Wet hands slip on hard plastic, so the outer side of each pruner grip needs a soft pad. It takes the palm and fingers at up to 300 N and must also stop the hand from sliding toward the jaws.

It sits on a moulded polypropylene body. Dimensions are in mm from the pivot, jaws toward +y, this handle on +x. The body's core under the pad is 12.5 thick and runs from y −45 to −152, with its outer edge at x 20 to 24. Beyond the seam the body is 15.5 thick, and the pad must meet it flush. A fin 4.5 thick reaches out to x 27.5 at y −53.4, with a 3 hole through it at (23.5, −54.3).

The pad sees rain, soil and sap and must not peel. Both handles use the same one: 200,000 a year.

The pad is thermoplastic rubber, shot onto the polypropylene body while that is still on its core. The two bond without glue, and no separate fitting step is needed.

Flush with a 15.5 mm grip over a 12.5 mm core, the pad is 1.5 mm thick on each face: soft to the touch, yet too thin to squirm much under 300 N. The flanks curve from the outline up to a flat crown, so no edge presses into the palm.

Near the jaw end it rises into a horn that reaches x 33, which stops the hand from sliding forward. The body's fin stiffens the horn from inside and leaves about 6 mm of soft material at its tip. The rubber runs through the hole in the fin and joins both faces, so the horn stays on even if the bond lets go there. A small dimple marks each side of the horn.

CAD program (FreeCAD, mm):

```python
"""Grip pad."""

import FreeCAD as App
import Part
from FreeCAD import Vector
from math import cos, degrees, radians, sin, tan

MOULD_DRAFT = 2
GRIP = [(9.5, -41.9, 1), (9.3, -48, 10), (7, -57, 30), (13.9, -152.4, 1.5), (26.3, -152.2, 7), (26.8, -131, 100),
        (21.2, -61.5, 15), (34, -54, 2), (32, -51, 2), (23.5, -48, 10), (21.4, -41, 1)]
CROWN = [(11, -43.4, 1), (10.6, -48.5, 10), (8.3, -57, 30), (14.9, -150.6, 1), (20.8, -150.3, 3), (20.3, -131, 100),
         (15.3, -60, 8), (18, -53.5, 2), (18.5, -50.5, 2), (19.3, -47, 4), (18.8, -43, 1.5)]
SOFT_ZONE = [(40, -41, 0), (18, -49.5, 14), (14, -56.8, 2), (20, -149.3, 0.5), (40, -164, 0)]
CORE = [(9, -45, 5), (7, -57, 20), (10, -152, 5), (24, -152, 7), (24.2, -131, 60), (20, -59, 20),
        (21, -45, 5)]  # carries the soft pad
HORN_Y = -53.4
HORN_FIN = [(16, -49, 2), (16, -63, 2), (27.5, HORN_Y - 2.2, 1.2), (27.5, HORN_Y + 2.2, 1.2)]
KEY_AT, KEY_D = (23.5, -54.3), 3  # the soft pad locks through the fin
DOT_AT, DOT_R = (22.5, HORN_Y, 7.5), 0.6  # a dimple in each side of the horn
GRIP_T, CORE_T, FIN_T = 15.5, 12.5, 4.5


def bends(corners):
    """The start, middle and end of the arc at each corner, or just the corner where it is sharp."""
    points = [Vector(x, y, 0) for x, y, _ in corners]
    found = []
    for i, (x, y, radius) in enumerate(corners):
        corner = points[i]
        if not radius:
            found.append([corner])
            continue
        back = (points[i - 1] - corner).normalize()
        ahead = (points[(i + 1) % len(points)] - corner).normalize()
        half = back.getAngle(ahead) / 2
        reach = radius / tan(half)
        middle = corner + (back + ahead).normalize() * (radius / sin(half) - radius)
        found.append([corner + back * reach, middle, corner + ahead * reach])
    return found


def joined(arcs):
    """A closed wire through the bends, with straight lines between them."""
    edges = []
    for bend, following in zip(arcs, arcs[1:] + arcs[:1]):
        if len(bend) == 3:
            edges.append(Part.Arc(*bend).toShape())
        edges.append(Part.LineSegment(bend[-1], following[0]).toShape())
    return Part.Wire(edges)


def outline(corners):
    """A closed path from corner to corner, each corner rounded to its radius."""
    return joined(bends(corners))


def raised(corners, height):
    """The inside of an outline, raised from the parting plane."""
    return Part.Face(outline(corners)).extrude(Vector(0, 0, height))


def drafted(corners, height, edge_r):
    """What one die half forms: an outline raised with draft, its top edge rounded."""
    inset = height * tan(radians(MOULD_DRAFT))
    low, high, faces = bends(corners), [], []

    # conical walls at the corners; corners run counterclockwise, so an inner corner turns about -Z
    for bend in low:
        arc = Part.Arc(*bend).toShape()
        circle = arc.Curve
        shift = inset * circle.Axis.z / circle.Radius
        top = [p + (circle.Center - p) * shift + Vector(0, 0, height) for p in bend]
        high.append(top)
        angle = degrees(arc.LastParameter - arc.FirstParameter)
        faces.append(Part.makeLine(bend[0], top[0]).revolve(circle.Center, circle.Axis, angle))

    # flat walls between them
    for i in range(len(low)):
        a, b = low[i - 1][-1], low[i][0]
        c, d = high[i][0], high[i - 1][-1]
        faces.append(Part.Face(Part.makePolygon([a, b, c, d, a])))

    faces += [Part.Face(joined(low)), Part.Face(joined(high))]
    body = Part.makeSolid(Part.Shell(faces))
    return body.makeFillet(edge_r, [e for e in body.Edges if e.BoundBox.ZMin > height - 0.01])


def grip_skin():
    """The upper half of the outside of a grip, hard body and soft pad together."""
    turns = [radians(a) for a in (4, 25, 46, 67, 88)]
    levels = []
    for t in turns:
        inward = (cos(turns[0]) - cos(t)) / (cos(turns[0]) - cos(turns[-1]))
        upward = (sin(t) - sin(turns[0])) / (sin(turns[-1]) - sin(turns[0]))
        corners = [tuple(a + (b - a) * inward for a, b in zip(*pair)) for pair in zip(GRIP, CROWN)]
        levels.append(outline(corners).translated(Vector(0, 0, upward * GRIP_T / 2)))
    dot = Part.makeSphere(DOT_R, Vector(*DOT_AT))
    return Part.makeLoft(levels, True, False, False, 8).cut(dot)


def soft_zone():
    """The upper room of the second shot: outside the seam, round the core and through its fin."""
    key = Part.makeCone(KEY_D / 2, KEY_D / 2 + FIN_T * tan(radians(MOULD_DRAFT)), FIN_T,
                        Vector(*KEY_AT, 0))
    return (
        raised(SOFT_ZONE, GRIP_T)
        .cut(drafted(CORE, CORE_T / 2, 4))
        .cut(drafted(HORN_FIN, FIN_T / 2, 1))
        .fuse(key)
    )


upper = grip_skin().common(soft_zone())
result = upper.fuse(upper.mirror(Vector(0, 0, 0), Vector(0, 0, 1))).removeSplitter()
Part.show(result)
```
